Two ball bearings, 12 by 21 by 5 mm, carry a reducer's input shaft. They share one 21 mm H7 bore, with 5 mm between their facing sides. Design what keeps them apart.

It may touch only the outer rings, which stand still. The inner rings, up to 14.9 mm across, and the 12 mm shaft turn inside it at up to 3,200 rpm. The stack is shut in between a lip with an 18 mm hole and a snap ring. Allow 120 N of thrust from the gear along the axis. It must drop in by hand. The place is dry and closed. Yearly need: 360.

This is a plain ring that stands still and passes thrust from one outer ring to the other.

Its length is the 5 mm gap. The outside is 20.85 mm, 0.15 mm under the bore, so it drops in without jamming and leaves the bearings to locate themselves. The 18 mm bore matches the lip's hole, so both bearings are backed over the same band. It also clears the turning inner rings by 1.5 mm all round.

The end face has 87 mm², so 120 N presses with 1.4 MPa. Aluminium 6061 is ample. I turn and bore it from tube, part it off and face it to length, since the two parallel faces are what matters. Tumbling takes off the burrs that would otherwise tilt a bearing.

The part in CadQuery (millimetres):

```python
"""Bearing spacer. Parts the two outer rings"""

import cadquery as cq

BEARING_D = 21
SPACER_L = 5
LIP_D = 18

SPACER_D, SPACER_BORE = BEARING_D - 0.15, LIP_D

result = cq.Workplane("XY").circle(SPACER_D / 2).circle(SPACER_BORE / 2).extrude(SPACER_L)
```
